This part closes the rear of a servo motor's housing, holds the rear bearing and carries connector and encoder. 30,000 a year. Datum: its joint with the housing, depths rearward.

- Housing: bore Ø75, 19 deep; M4 screws at ±35.5 across, ±24.5 up.
- Bearing 12 × 32 × 10, from −5 to 5. It must slide; a spring behind it needs 0.8 mm and pushes with 90 N. Radial load 66 N.
- The shaft passes through, Ø12 and then Ø8, and carries a Ø13 encoder hub from 12 rearward.
- Connector: 22 mm square base, sealed on a flat 41 above the axis, centred at 13; four M2 on a 17.5 square, leads through Ø17.
- Phase leads come from the stator at the top, radius 28. Plugs and cables lie inside and need tying; one M3 earth point.
- Encoder plate: Ø70 recess, 2.2 deep, in the rear face at 27. M3 screws at (±23.4, ±33) for the cover, (±30, 0) for the board.

Bearing seat, connector flat and cable room in one piece suit an A380 die casting, parted behind its 8 mm screw ears. Register and bearing seat are turned in one chucking, so the bearing runs true to the housing.

A 3 mm web carries a Ø40 hub from −6 to 10. Its Ø32 seat ends at 5.8, which leaves the spring its 0.8 mm behind the bearing. A hole of about Ø19 lets the shaft through.

The register is Ø74.96, an easy fit in Ø75.

Behind the web is a Ø69.4 room for plugs and cables. The phase leads enter through a curved window at the top. Pairs of slots in the web leave bridges for two cable ties, and the earth screw has its own boss.

The connector flat is milled at 41 mm. The wall under its M2 holes is over 7 mm thick, so the 6 mm deep holes stay blind and cannot leak.

The part in CadQuery (millimetres):

```python
"""Rear shield."""

import cadquery as cq
from math import cos, degrees, hypot, radians, sin, sqrt, tan

FRAME, SIDE_R, STOCK = 80, 500, 0.5
AXIS_H = FRAME / 2
HOUSING_L = 104
SHIELD_L, EAR_T = 27, 8
SHIELD_DRAFT = 0.6
PAD_W, PAD_L, PAD_H, PAD_AT = 45, 23, 41, 13
RIBBED = (22, [(25.4, 37.7), (25.8, 31.7), (28.5, 29), (38.2, 28.2)], 26.3)
REAR = (22, [(28, 36), (28.8, 26.6), (33.4, 20.1), (38.2, 19.4)], 15)
SHIELD_FLUTES = [(15.6, 32.3, 3.4), (22.8, 26, 2.6), (32, 12.3, 4.5)]
SHIELD_SCREWS = (71, 49, 2, 2)
COVER_SCREWS = (46.8, 66, 2, 2)
BOARD_SCREWS = [(-30, 0), (30, 0)]
EARTH_AT = (-18, -19)
SIGNAL_TIE, POWER_TIE = (26, 30), (26, 150)  # bridges for cable ties
PITCH = {2: 0.4, 3: 0.5, 4: 0.7, 5: 0.8}
CLEAR = {2: 2.4, 3: 3.4, 4: 4.5}
SHIELD_TAP = (3, 9.5)
EARTH_TAP = (3, 6.2)
PAD_TAP = (2, 4.5)
REAR_BEARING, REAR_AT = (12, 32, 10), 99  # 6201
REGISTER_D, REGISTER_BORE, REGISTER_L = 75, 70.4, 3
WAVE_GAP = 0.8
REAR_HOLE_D = 20
WEB_T, REAR_HUB_D, REAR_HUB_OUT, REAR_HUB_END, ROOM_D, RECESS_D, RECESS_DEPTH = 3, 40, 6, 10, 69.4, 70, 2.2
BASE_SCREWS = (17.5, 17.5, 2, 2)
WIRE_HOLE = 17
WIRE_HOLE_DEPTH = 9
REAR_END = REAR_AT + REAR_BEARING[2]
SEAT_FLOOR = REAR_END + WAVE_GAP - HOUSING_L
REGISTER = [(REGISTER_D / 2 - 0.4, -REGISTER_L), (REGISTER_D / 2 - 0.02, 0.4 - REGISTER_L), (REGISTER_D / 2 - 0.02, 0)]
REAR_SEAT = [(REAR_BEARING[1] / 2 + 0.5, -REAR_HUB_OUT), (REAR_BEARING[1] / 2, 0.5 - REAR_HUB_OUT), (REAR_BEARING[1] / 2, SEAT_FLOOR)]


def polar(r, angle):
    return r * cos(radians(angle)), r * sin(radians(angle))


def rounded(wire, r):
    """The face inside a wire, with all its corners rounded."""
    face = cq.Face.makeFromWires(wire)
    return face.fillet2D(r, face.Vertices())


def section(top, between, side):
    """The body's four like corners, run out past its crowned sides."""
    crown = lambda t: AXIS_H - SIDE_R + sqrt(SIDE_R**2 - t**2)
    (x0, y0), (x1, y1) = between[0], between[-1]
    corner = [(2 * top - x0, 2 * crown(top) - y0), *between, (2 * crown(side) - x1, 2 * side - y1)]
    half = corner + [(x, -y) for x, y in reversed(corner)]
    return rounded(cq.Wire.makePolygon(half + [(-x, -y) for x, y in half], close=True), 1.5)


def sector(inner, outer, span, corner):
    """Part of a ring, centred on +y."""
    first, last = 90 - span / 2, 90 + span / 2
    wire = (
        cq.Workplane("XY")
        .moveTo(*polar(inner, first))
        .lineTo(*polar(outer, first))
        .threePointArc(polar(outer, 90), polar(outer, last))
        .lineTo(*polar(inner, last))
        .threePointArc(polar(inner, 90), polar(inner, first))
        .close()
        .val()
    )
    return rounded(wire, corner)


def turned(contour):
    """The solid between a contour and the z axis."""
    points = [(0, contour[0][1]), *contour, (0, contour[-1][1])]
    return cq.Workplane("XZ").polyline(points).close().revolve(360, (0, 0, 0), (0, 1, 0))


def drafted(d, start, end, draft):
    """A round boss or core, d across at start, that narrows toward end."""
    return turned([(d / 2, start), (d / 2 - abs(end - start) * tan(radians(draft)), end)])


def tapered(outline, start, end, angle):
    """A smooth outline of lines and arcs, drawn from z = start to end, narrowing by its draft."""
    rise, inset = cq.Vector(0, 0, end - start), abs(end - start) * tan(radians(angle))
    foot = outline.moved(cq.Location((0, 0, start)))
    walls = []
    for side in cq.Solid.extrudeLinear(foot, rise).Faces():
        if abs(side.normalAt().z) > 0.5:
            continue
        lean = lambda p: p + rise - side.normalAt(p) * inset
        edge = min(side.Edges(), key=lambda e: abs(e.Center().z - start))
        a, b = edge.startPoint(), edge.endPoint()
        if edge.geomType() == "CIRCLE":  # an arc leans into part of a cone
            centre = edge.arcCenter()
            axis = (a - centre).cross(edge.positionAt(0.5) - centre)
            sweep = degrees(edge.Length() / edge.radius())
            profile = cq.Face.makeFromWires(cq.Wire.makePolygon([a, lean(a), centre + rise, centre], close=True))
            wedge = cq.Solid.revolve(profile, sweep, centre, centre + axis)
            walls.append(next(face for face in wedge.Faces() if face.geomType() == "CONE"))
        else:
            walls.append(cq.Face.makeFromWires(cq.Wire.makePolygon([a, b, lean(b), lean(a)], close=True)))
    rim = [min(wall.Edges(), key=lambda e: abs(e.Center().z - end)) for wall in walls]
    cap = cq.Face.makeFromWires(cq.Wire.assembleEdges(rim))
    return cq.Workplane(obj=cq.Solid.makeSolid(cq.Shell.makeShell([foot, cap, *walls])))


def body(outline, start, end):
    """A drafted length of the body, with its four slightly crowned sides."""
    solid = tapered(section(*outline), start, end, SHIELD_DRAFT)
    crown = drafted(2 * SIDE_R, start, end, SHIELD_DRAFT).translate((0, AXIS_H - SIDE_R, 0))
    for angle in (0, 90, 180, 270):
        solid = solid.intersect(crown.rotate((0, 0, 0), (0, 0, 1), angle))
    return solid


def fluted(d, flutes, bosses):
    """A round room with flutes toward the body's corners, and with bosses on its wall."""
    room = cq.Sketch().circle(d / 2)
    for x, y, r in flutes:
        room = room.push([(x, y), (-x, y), (-x, -y), (x, -y)]).circle(r)
    room = room.push([(1.5 * x, 1.5 * y) for x, y in bosses]).slot(30, 6.6, mode="s")
    face = room.reset().clean().faces().val()
    return face.fillet2D(0.8, [v for v in face.Vertices() if abs(hypot(v.X, v.Y) - d / 2) < 0.001 and abs(v.Y) > 1])


def tapped(d, depth):
    """A blind tapped hole from z = 0 down, with its countersink and drill point."""
    core, drilled, top = (d - PITCH[d]) / 2, depth + 3 * PITCH[d], (d + 0.3) / 2
    return (
        cq.Workplane("XZ")
        .polyline([(0, 0), (top, 0), (d / 2, d / 2 - top), (d / 2, -depth), (core, -depth), (core, -drilled),
                   (0, -drilled - core / tan(radians(70)))])
        .close()
        .revolve(360, (0, 0, 0), (0, 1, 0))
    )


def shield_room():
    return tapered(fluted(ROOM_D, SHIELD_FLUTES, BOARD_SCREWS), SHIELD_L + STOCK, WEB_T, 1.2)


def shield_casting():
    front, rim, back = -REAR_HUB_OUT - STOCK, -REGISTER_L - STOCK, SHIELD_L + STOCK
    pad = (
        cq.Workplane("XZ", origin=(0, PAD_H - 3, PAD_AT))
        .rect(PAD_W, PAD_L)
        .extrude(-3)
        .edges("|Y")
        .fillet(1.5)
    )
    casting = (
        body(RIBBED, EAR_T, -STOCK)
        .union(body(REAR, EAR_T, back))
        .union(pad)
        .union(drafted(REGISTER_D + 2 * STOCK, 0, rim, 1.5))
        .cut(drafted(REGISTER_BORE, rim, 0, 3))
        .cut(shield_room())
        .union(drafted(REAR_HUB_D, 0, front, 3))
        .union(drafted(REAR_HUB_D, WEB_T, REAR_HUB_END, 3))
    )
    casting = (
        casting.edges()
        .filter(lambda e: min(abs(e.Center().z), abs(e.Center().z - WEB_T)) < 0.01)
        .fillet(1)
        .union(drafted(8.5, WEB_T, REAR_HUB_END, 3).translate((*EARTH_AT, 0)))
        .cut(drafted(REAR_BEARING[1] - STOCK, front, SEAT_FLOOR - STOCK, 2))
        .cut(drafted(REAR_HOLE_D, 0, REAR_HUB_END, 3))
    )
    # window for the phase leads and slots for the ties
    casting = casting.cut(tapered(sector(23, 32, 76, 3), 0, WEB_T, 4))
    slot = tapered(rounded(cq.Workplane("XY").rect(2.6, 4.5).val(), 0.8), 0, WEB_T, 4)
    for r, angle in (SIGNAL_TIE, POWER_TIE):
        for x in (r - 3, r + 3):
            casting = casting.cut(slot.translate((x, 0, 0)).rotate((0, 0, 0), (0, 0, 1), angle))
    return casting


shield_tap = tapped(*SHIELD_TAP).val()
pad_tap = tapped(*PAD_TAP).val()
pad = cq.Workplane("ZX", origin=(0, PAD_H, PAD_AT))

shield = (
    shield_casting()
    .intersect(turned([(REAR_HUB_D / 2, -REAR_HUB_OUT), (REAR_HUB_D / 2, -REGISTER_L), *REGISTER, (FRAME, 0), (FRAME, SHIELD_L)]))
    .cut(turned(REAR_SEAT))
    .cut(drafted(RECESS_D, SHIELD_L, SHIELD_L - RECESS_DEPTH, 0))
    .cut(cq.Workplane("XY").rarray(*SHIELD_SCREWS).circle(CLEAR[4] / 2).extrude(FRAME, both=True))
    .cut(
        cq.Workplane("XY", origin=(0, 0, SHIELD_L))
        .rarray(*COVER_SCREWS)
        .eachpoint(lambda at: shield_tap.moved(at), True)
    )
    .cut(
        cq.Workplane("XY", origin=(0, 0, SHIELD_L - RECESS_DEPTH))
        .pushPoints(BOARD_SCREWS)
        .eachpoint(lambda at: shield_tap.moved(at), True)
    )
    .cut(tapped(*EARTH_TAP).translate((*EARTH_AT, REAR_HUB_END)))
    .cut(pad.circle(WIRE_HOLE / 2).extrude(-WIRE_HOLE_DEPTH))
    .cut(pad.rarray(*BASE_SCREWS).eachpoint(lambda at: pad_tap.moved(at), True))
)

result = shield
```
